Each side of a small drone camera is held through a soft mount that damps vibration and lets the pilot set the tilt by hand, from 5° down to 50° up. One mount must serve both sides, so 3,000 are needed a year. The camera's side face has two M2 threads, one on the tilt axis and one 6 mm behind it. A metal wall 3.6 mm thick stands 3.7 mm from that face. Its window, with the tilt axis as datum, has corners at (3.3, ±3.3) and (−8.9, ±6.8), radius 3 mm, and is set at the middle of the tilt range. Screws with washers 5 mm across and 0.3 mm thick bear from outside, with their inner faces 5.2 mm from the camera. The washers must not touch the metal. The camera weighs 8 g and pulls up to eight times that in flight, in dry air at 0 to 40 °C.

Silicone damps, grips and keeps its spring from frost to summer heat, and compression moulding suits a small solid piece with two plain openings.

The insert is 5.8 mm thick and is squeezed to 5.2 mm between camera and washers. That squeeze makes the friction that holds the tilt; a firm push still turns the camera. A 4 mm flange sits between camera and wall, with sloping sides. A 1.8 mm spigot fills the window without play, and its tapered shape can't turn there.

The pivot screw has a 2.1 mm hole. The second screw runs in an arc slot of 6 mm radius that sweeps 50 + 5 = 55°, so its ends are the stops. At either end the washer's rim is still about 0.4 mm from the metal, and only silicone carries the camera. The shape is symmetrical about its long axis, so one mould serves both sides.

CAD program (build123d, mm):

```python
"""Camera insert. Damps the camera and grips it. The arc slot's ends are the stops of its tilt."""

from build123d import *

M2_CLEAR = 2.1
CAMERA_FACES = 20  # between the M2 mounting faces of a 20 mm FPV camera
TILT_RANGE = (-5, 50)
LOCK_RADIUS = 6  # the second screw, which runs in the arc slot
CHEEK_IN_X = 13.7
INSERT_FLANGE = [(5.5, -4, 3.8), (5.5, 4, 3.8), (-9.7, 7.6, 3.8), (-9.7, -7.6, 3.8)]
INSERT_FACE = [(3.3, -4.3, 3.7), (3.3, 4.3, 3.7), (-9.3, 7.1, 3.7), (-9.3, -7.1, 3.7)]  # on the camera
INSERT_SPIGOT = [(3.3, -3.3, 3), (3.3, 3.3, 3), (-8.9, 6.8, 3), (-8.9, -6.8, 3)]  # also the metal wall's window, which the washers never touch
INSERT_SQUEEZE, INSERT_OUT_X = 0.3, 15.5
INSERT_IN_X = CAMERA_FACES / 2 - INSERT_SQUEEZE


def outline(corners, plane=Plane.XY):
    """A sketch through the corners, each rounded by its radius."""
    with BuildSketch(plane) as sketch:
        with BuildLine():
            FilletPolyline(*[c[:2] for c in corners], radius=[c[2] for c in corners], close=True)
        make_face()
    return sketch.sketch


def level(z):
    return Plane.XY.offset(z)


UP = (0, 0, 1)

flange = CHEEK_IN_X - INSERT_IN_X
sweep_angle = TILT_RANGE[1] - TILT_RANGE[0]
with BuildPart() as insert:
    loft([outline(INSERT_FACE), outline(INSERT_FLANGE, level(flange))], ruled=True)
    extrude(outline(INSERT_SPIGOT, level(flange)), INSERT_OUT_X - CHEEK_IN_X, dir=UP)
    with BuildSketch():
        with BuildLine(mode=Mode.PRIVATE):
            arc = CenterArc((0, 0), LOCK_RADIUS, 180 - sweep_angle / 2, sweep_angle)
        SlotArc(arc, M2_CLEAR)
        Circle(M2_CLEAR / 2)
    extrude(amount=INSERT_OUT_X - INSERT_IN_X, mode=Mode.SUBTRACT)

result = insert.part
```
